A tracked chassis has two crossbeams welded between folded side beams. The side beam's rounded corner leaves a gap at the top of each joint, and this part fills it.

- Datum: the sharp corner where the side beam's wall plane and top plane would meet.
- Side beam: the corner is two 45° bends of 25.9 mm outside radius with an 8 mm flat between. Extended, the flat meets both planes 20.85 mm from the datum.
- Crossbeam: box tube 139.7 mm wide, 152.4 mm high, 4.76 mm wall. Its square end stands on the wall plane, and its top is level with the side beam's.
- The saw makes straight cuts only, so the tube cannot be shaped to the corner.
- Load: 51 kN of ground force acts 110 mm outboard of the joint. This pushes about 40 kN through the tube's top wall.
- Outdoors, painted over. 600 a year.

The tube's top wall ends in air, beside the side beam's folded corner. Something solid has to carry its 40 kN across.

I use S355 flat bar, 139.7 × 19.05 mm, as wide as the tube. One end is sawn square to stand against the tube, and the other is sawn at 45° to lie on the beam's flat. Two straight cuts make the whole part.

The piece is 20.85 mm long on top, so it ends exactly where the extended flat meets the top plane, and both tops stay flush. At 19.05 mm thick it tapers to 1.8 mm at the bottom, which nearly fills the corner without a knife edge.

Stress is low: on the flat's 5.7 mm of height alone, without the welds, it is 40,000 N / (139.7 × 5.7) = 50 MPa. The bend radii leave narrow grooves beside the flat, which the welds fill.

CAD program (FreeCAD, mm):

```python
"""Corner wedge. Lies on the side beam's corner and carries the crossbeam's top across it, flush; the saw cannot cope the tube.
x runs from the wall plane toward the side beam, z up; the origin is at mid-width, half the thickness (9.525) below the datum corner."""

import math
import FreeCAD as App
import Part
from FreeCAD import Vector

THIN = 7.94
CROSS_W = 139.7
BEAM_BEND_R = 18
BEAM_FACET = 8  # each corner is struck twice with this flat between, so that the deep walls clear the brake's ram
WEDGE_T = 19.05


def corner_size(radius):
    """How far a corner of two bends reaches along the top and down the wall."""
    return radius + BEAM_FACET * math.sqrt(0.5)


def facet_leg(radius):
    """How far from the sharp corner the flat between the two bends would meet the top and the wall."""
    return corner_size(radius) - radius * math.tan(math.radians(22.5))


leg = facet_leg(BEAM_BEND_R + THIN)
profile = Part.makePolygon([
    Vector(0, -CROSS_W / 2, -WEDGE_T / 2),
    Vector(leg - WEDGE_T, -CROSS_W / 2, -WEDGE_T / 2),
    Vector(leg, -CROSS_W / 2, WEDGE_T / 2),
    Vector(0, -CROSS_W / 2, WEDGE_T / 2),
    Vector(0, -CROSS_W / 2, -WEDGE_T / 2),
])
wedge = Part.Face(profile).extrude(Vector(0, CROSS_W, 0))

result = wedge
Part.show(result)
```
